A glove's cuff has an opening under the wrist, 12 mm wide when relaxed, that this part must close and hold at any setting down to edges touching. Taking the middle of the opening as datum, the cuff's flaps lie to both sides; the narrower is 38 mm wide along the arm, and both have a looped outer face. This part lies 4 mm inside their edge toward the elbow. On the flap that takes the hooks, that edge is cut back by 12 mm from 25 mm beyond the opening's edge onward. A hook patch, 20 mm long, 24 mm wide and 0.8 mm thick, works between this part and one flap, starting at the opening's edge. When the glove opens the hand it is drawn forward with up to 30 N, which the cuff shares with another strap. It is worn against clothing and skin, and opened with one hand. Yearly demand is 100,000.

Cloth suits a part that bends round a wrist and is sewn at one end, and a steel-rule die cuts it in one stroke. The strap is 56 mm long and 28 mm wide, in 1.5 mm laminated cloth.

One end is sewn to a flap, with 22 mm beyond the opening's edge for the seam. The other carries the hook patch, with 2 mm of cloth past it at the tip and along both sides, so the hooks don't scratch. With the cut-back 25 mm from the opening's edge, the flap would cover the hooks only until the opening is drawn in by 5 mm. With its edges touching, the patch reaches 32 mm along the flap, 7 mm past the start of the cut-back, and a corner of hooks 7 mm by 6 mm would lie bare against the wrist. So the cuff's designer is asked to keep this flap at its full width for 35 mm from the opening's edge. The strap's tip reaches 34 mm at most, so patch and tip then lie on the flap at every setting. The strap steps by 0.8 mm over the opening to make room for the patch's thickness. Corners of 5 mm radius keep the free end from catching.

If the strap had to carry the full 30 N, the patch's 480 mm² would be sheared at 0.06 N/mm². Its hold after many openings is to be tested.

The model, in OpenSCAD:

```openscad
// Wrist strap. Shuts the cuff on the wrist, behind the heel of the hand. It is sewn on at the thumb's side of the opening, +X, and at the other it steps away from the flap to make room for its hook tape.
// The origin is in the middle of the opening, on the flaps' outer face, and Z points toward the wrist

$fn = 96;
eps = 0.01;

CLOTH_T = 1.5;
HOOK_TAPE_T = 0.8;
WRIST_W = 28;
WRIST_L = 56;

half = WRIST_L / 2;
sewn = -CLOTH_T / 2;
hooked = -CLOTH_T / 2 - HOOK_TAPE_T;

step_x = 2.5;   // the step runs from -step_x to step_x
bend_r = 6;     // at the middle of the cloth
corner_r = 5;
bend_steps = 8;

slope = atan((sewn - hooked) / (2 * step_x));
bend_x = step_x + bend_r * tan(slope / 2);

// The strap's line from -X to +X, moved up by d
function line_at(d) = [
    [-half - eps, hooked + d],
    for (i = [0 : bend_steps])
        let (a = -90 + slope * i / bend_steps)
        [-bend_x + (bend_r - d) * cos(a), hooked + bend_r + (bend_r - d) * sin(a)],
    for (i = [0 : bend_steps])
        let (a = 90 + slope * (1 - i / bend_steps))
        [bend_x + (bend_r + d) * cos(a), sewn - bend_r + (bend_r + d) * sin(a)],
    [half + eps, sewn + d]
];

function reversed(pts) = [for (i = [len(pts) - 1 : -1 : 0]) pts[i]];

module profile() {
    polygon(concat(line_at(-CLOTH_T / 2), reversed(line_at(CLOTH_T / 2))));
}

module outline() {
    offset(r = corner_r)
        square([WRIST_L - 2 * corner_r, WRIST_W - 2 * corner_r], center = true);
}

module strap() {
    intersection() {
        rotate([90, 0, 0])
            linear_extrude(height = WRIST_W + 2 * eps, center = true)
                profile();
        translate([0, 0, hooked - CLOTH_T])
            linear_extrude(height = CLOTH_T - hooked + 1)
                outline();
    }
}

strap();
```
